The rotating half of an optical encoder needs a carrier that joins a glass code disc and two small bearings to the end of a motor shaft turning at up to 5000 rpm. Measured from the 12 mm shoulder on the shaft: a stub 7.988 mm in diameter runs to 9.5 mm, tapped M4; the bearings, 12 x 21 x 5 mm with inner rings of 14.9 mm outside, lie from 1 to 6 and from 7 to 12 mm; the disc, 1 mm thick with an 18 mm bore, has its front face at 14.5 mm and is centred optically before its glue sets; a fixed board edge stands 10.9 mm from the axis beside it, and another board with a 10 mm hole starts at 17 mm, and two soldered leads stand out of it to 16.5 mm, 8.5 mm from the axis. The yearly number is 100,000, at about 100 °C.

Runout here becomes an error in angle, so the piece is turned, with journal, bore and the flange's rear face, on which the disc sits, cut in one chucking before it is parted off. Stainless 303 cuts freely and needs no coating near the glass.

The bore is 8 mm, 0.012 mm over the stub, and 11 mm deep, so the hub meets the shaft's shoulder before the stub can bottom. An M4 screw through the closed end pulls it there. No key is cut, since nothing asks for a set angle.

The journal is 12.006 mm for the bearings and ends at 12 mm in a 14.4 mm step, which bears on the inner ring only. Behind it a flange 21 mm across and 1.2 mm thick carries the disc and passes the fixed board by 0.4 mm.

The disc's spigot is 17.94 mm. Those 0.06 mm of play are wanted: they let the disc be shifted until its tracks run true. The hub ends at 16 mm, 1 mm short of the next board and 0.5 mm short of the leads that stand out of it.

CAD program (CadQuery, mm):

```python
"""Encoder hub."""

import math
import cadquery as cq

CLEAR = {2: 2.2, 2.5: 2.9, 3: 3.4, 4: 4.5}
DRILL_POINT = 140
ENCODER_BEARING = (12, 21, 5, 14.9)  # 6801
SPACER_T = 1
STUB_D = 8
STUB_Z = 109
STUB_L = 9.5
ENC_BEARING_Z = 110
ENC_FACE_Z = ENC_BEARING_Z + 2 * ENCODER_BEARING[2] + SPACER_T
HUB_STEP_D, HUB_FLANGE_D, HUB_FLANGE_T, HUB_END = 14.4, 21, 1.2, 1.5
SUB_BOARD_T = 0.8
DETECTOR_H, DISC_GAP = 0.9, 0.8  # the gap takes up the bearings' widths, and the board's thickness, solder and glue
DISC_BORE = 18
DISC_Z = ENC_FACE_Z + SUB_BOARD_T + DETECTOR_H + DISC_GAP


def slope(degrees):
    return math.tan(math.radians(degrees))


HUB_L = DISC_Z + HUB_END - STUB_Z
HUB_FIT, DISC_PLAY, HUB_BORE_L = 0.006, 0.06, STUB_L + 1.5


def hub_section():
    """(radius, z) of the outside: journal, the bearing's step, the disc's flange and its spigot."""
    journal, spigot, step, face = (ENCODER_BEARING[0] + HUB_FIT) / 2, (DISC_BORE - DISC_PLAY) / 2, ENC_FACE_Z - STUB_Z, DISC_Z - STUB_Z
    return [(journal - 0.3, 0), (journal, 0.3), (journal, step), (HUB_STEP_D / 2, step), (HUB_STEP_D / 2, face - HUB_FLANGE_T), (HUB_FLANGE_D / 2, face - HUB_FLANGE_T),
            (HUB_FLANGE_D / 2, face), (spigot, face), (spigot, HUB_L - 0.3), (spigot - 0.3, HUB_L)]


bore, deep = STUB_D / 2, HUB_BORE_L
hub = (
    cq.Workplane("XZ")
    .polyline([*hub_section(), (0, HUB_L), (0, deep + bore / slope(DRILL_POINT / 2)), (bore, deep), (bore, 0.3), (bore + 0.3, 0)])
    .close()
    .revolve(360, (0, 0, 0), (0, 1, 0))
    .faces(">Z")
    .workplane(origin=(0, 0, HUB_L))
    .hole(CLEAR[4])
)

result = hub
```
